- Covers one face of a patient hoist's spreader bar, so nobody touches the steel core. Two of them close round it, and they come off for inspection.
- Datum: the bar's top centre and its mid-plane.
- Core: 6 mm plate, 481 mm long. Its upper edge falls from 2 mm below the datum at the middle to 62 at the ends, its lower edge from 88 to 106.
- A boss 24 mm across stands from 2 above to 16 below. A tongue 34 high leaves each end, 67 to 101 below.
- M3 spacers end 13 mm from the mid-plane, at (130, -64) and (-171, -72). Their studs go 4 mm into the core.
- A handset's clip spans 30 mm over the bar. Its 5 mm peg rests 52 mm below the datum, 195 mm left of the middle, seen from outside.
- Bumped and wiped daily. 240 a year.

This is a shallow open tray, which suits vacuum forming over a single raised tool. It is blue ABS with a 2 mm wall and 3° of draft, 486 mm long and 90 high in the middle. The outer edge is rounded to 7 mm for hands and heads.

It is 15 mm deep, so a pair makes the 30 mm that the clip spans, and its inner face rests on the spacers at 13 mm. Two screws hold it.

The screw places are unequal left and right on purpose. Two 4 mm studs can't meet in a 6 mm core, and with this pattern the same shell fits both faces without sharing a hole.

The router cuts the rest: a notch 25 mm wide for the boss, half a slot at each end for the tongue, and a 6 mm notch where the peg rests so that the handset can't slide down the slope.

CAD program (FreeCAD, mm):

```python
"""Bar shell. Two screws hold each shell, so that it comes off when swivel and welds are inspected.
Drawn lying, from the bar's top centre: y is up, and z points outward from the mid-plane."""

import math
import FreeCAD as App
import Part
from FreeCAD import Vector

COVER_DRAFT = 3
BAR_HALF, BAR_CROWN, BAR_H, BAR_END, BAR_T, BAR_EDGE = 243, 25, 88, (-60, -108), 30, 7
BAR_WALL = 2
CORE_T = 6
TONGUE = (-67, -101)
SHELL_SCREWS = ((130, -64), (-171, -72))
CLIP_NOTCH = 6
CLIP_SEAT = -52
BOSS_D = 24
BOSS_NOTCH, TONGUE_NOTCH = (BOSS_D + 1, 2 * BAR_EDGE + 2, 3.5), (12, TONGUE[0] - TONGUE[1] + 0.2, CORE_T + 0.4)
PENDANT_X = 195


def outline(corners, inset=0.0, z=0.0):
    """A wire at height z through counterclockwise corners (x, y, radius), moved inward by inset."""
    points = [Vector(x, y, z) for x, y, radius in corners]
    arcs = []
    for i, corner in enumerate(points):
        before = (corner - points[i - 1]).normalize()
        after = (points[(i + 1) % len(points)] - corner).normalize()
        n1, n2 = Vector(before.y, -before.x, 0), Vector(after.y, -after.x, 0)
        side = 1 if before.cross(after).z > 0 else -1  # -1 at a hollow corner
        radius = corners[i][2]
        centre = corner - (n1 + n2) * (side * radius / (1 + n1.dot(n2)))
        reach = side * radius - inset
        arcs.append([centre + n * reach for n in (n1, (n1 + n2).normalize(), n2)])
    edges = []
    for i, (start, middle, end) in enumerate(arcs):
        edges.append(Part.Arc(start, middle, end).toShape())
        edges.append(Part.LineSegment(end, arcs[(i + 1) % len(arcs)][0]).toShape())
    return Part.Wire(edges)


def both_sides(*corners):
    return [*corners, *[(-c[0], *c[1:]) for c in reversed(corners) if c[0]]]


def bar_outline(inset=0.0, z=0.0):
    corners = both_sides((0, -BAR_H, 600), (BAR_HALF, BAR_END[1], 9), (BAR_HALF, BAR_END[0], 9), (BAR_CROWN, 0, 60))
    return outline(corners, inset, z)


def bar_half(inset=0.0):
    height = BAR_T / 2 - inset
    draft = height * math.tan(math.radians(COVER_DRAFT))
    half = Part.makeLoft([bar_outline(inset), bar_outline(inset + draft, height)], True, True)
    rim = [e for e in half.Edges if e.CenterOfMass.z > height - 0.01]
    return half.makeFillet(BAR_EDGE - inset, rim)


shell = bar_half().cut(bar_half(BAR_WALL))

width, depth, radius = BOSS_NOTCH
boss = Part.makeBox(width, depth, BAR_T, Vector(-width / 2, -depth / 2, 0))
boss = boss.makeFillet(radius, [e for e in boss.Edges if abs(e.CenterOfMass.z - BAR_T / 2) < 0.01])

# for the pendant's clip
r = CLIP_NOTCH / 2
left = Vector(-PENDANT_X - r, CLIP_SEAT + r, 0)
right = Vector(-PENDANT_X + r, CLIP_SEAT + r, 0)
seat = Part.Arc(left, Vector(-PENDANT_X, CLIP_SEAT, 0), right).toShape()
sides = Part.makePolygon([right, Vector(right.x, CLIP_SEAT + 20, 0), Vector(left.x, CLIP_SEAT + 20, 0), left])
clip = Part.Face(Part.Wire([seat, *sides.Edges])).extrude(Vector(0, 0, BAR_T))

cuts = [boss, clip]
for x, y in SHELL_SCREWS:
    cuts.append(Part.makeCylinder(1.7, BAR_T, Vector(x, y, 0)))

length, width, height = TONGUE_NOTCH
for x in (BAR_HALF, -BAR_HALF):
    corner = Vector(x - length / 2, sum(TONGUE) / 2 - width / 2, -height / 2)
    cuts.append(Part.makeBox(length, width, height, corner))

for tool in cuts:
    shell = shell.cut(tool)

result = shell.removeSplitter()
Part.show(result)
```
